An air cylinder works the door of a vacuum chamber. Its lower end needs a fixed pivot, hung from the edge of the chamber's base plate.

Datum: the pivot's centre, in the cylinder's middle plane; x along the plate's side, z up.

- The base plate's side face is 23 mm from the cylinder's middle plane. The plate's edge runs from z = 71 to 91, with M5 threads at x = 20 and 45, z = 81.
- The cylinder's eye is 11.8 mm wide and turns on a shoulder screw, 6 mm across, with an M5 thread 9.5 mm long.
- The cylinder's body is Ø20 and swings up to 3° in the x-z plane.
- Bore 16 mm, air at up to 8.3 bar: 167 N along z, either way.
- Dry room air. 24 pieces a year.

Load and pivot lie 23 mm out from the only mounting face, so the part is a flat plate with a boss. I mill both from one piece of 6061 aluminium, as a separate boss would add a joint just where the bending is greatest. It is anodised.

The plate is 6 mm thick and lies against the base plate's edge. It widens from 22 mm at the foot to 64 mm at the top, where the two screws sit. The Ø14 boss is 11 mm long. It ends 6 mm from the cylinder's middle plane, just clear of the eye, and keeps the plate 7 mm away from the cylinder's body.

The force acts 20 mm from the plate's middle. Just above the boss the plate is 31 mm wide: 6 × 167 × 20/(31 × 6²) = 18 MPa, a small part of the alloy's strength. The pivot's thread is blind and runs through the boss into the plate.

CAD program (OpenSCAD, mm):

```openscad
// Cylinder bracket.

$fn = 96;

eps = 0.01;

PLATE_T = 20;
BODY_R = 165;
HINGE_Z = 85;
PIVOT_SHOULDER = [6, 12];
CRANK = 20;
CYLINDER_Y = 188;
CYLINDER_L = 196;

PIVOT_FACE = PIVOT_SHOULDER[1] / 2;

// M5 screws
SCREW_D = 5;
CLEARANCE = 5.5;
COARSE = 0.8;
PIVOT_SCREW_L = 9.5;
CYLINDER_BRACKET_SCREWS_X = [20, 45];

top = CYLINDER_L - CRANK - HINGE_Z;
face = CYLINDER_Y - BODY_R;
bracket_t = 6;
boss_d = 14;

function unit(v) = v / norm(v);

// Arc that rounds corner p, on a counterclockwise outline from a to b.
function corner_arc(a, p, b, r, steps = 24) =
    let (u = unit(p - a),
         v = unit(b - p),
         turn = acos(u * v),
         centre = p + unit(v - u) * r / cos(turn / 2),
         start = atan2(u[1], u[0]) - 90)
    [for (i = [0 : steps])
        let (t = start + turn * i / steps)
        centre + r * [cos(t), sin(t)]];

// An extruded outline; the third number rounds that corner.
module prism(corners, start, end) {
    n = len(corners);
    pts = [for (c = corners) [c[0], c[1]]];
    translate([0, 0, start])
        linear_extrude(end - start)
            polygon([for (i = [0 : n - 1])
                each corner_arc(pts[(i + n - 1) % n], pts[i], pts[(i + 1) % n], corners[i][2])]);
}

// A round boss or bore from z0 to z1.
module boss(d, z0, z1, at = [0, 0]) {
    translate([at[0], at[1], z0])
        cylinder(d = d, h = z1 - z0);
}

module cylinder_bracket() {
    // Drawn in the XZ plane, extruded towards the front (-y).
    rotate([90, 0, 0])
        difference() {
            union() {
                prism([[-10, -10, 8], [12, -10, 8], [54, top - PLATE_T, 5], [54, top, 3], [-10, top, 3]],
                      face - bracket_t, face);
                boss(boss_d, PIVOT_FACE, face - bracket_t + eps);
            }

            // Tapped hole for the pivot screw, four pitches deeper than its tip.
            boss(SCREW_D, PIVOT_FACE - eps, PIVOT_FACE + PIVOT_SCREW_L + 4 * COARSE);

            // Clearance holes for the bracket screws.
            for (x = CYLINDER_BRACKET_SCREWS_X)
                boss(CLEARANCE, face - bracket_t - eps, face + eps, [x, top - PLATE_T / 2]);
        }
}

cylinder_bracket();
```
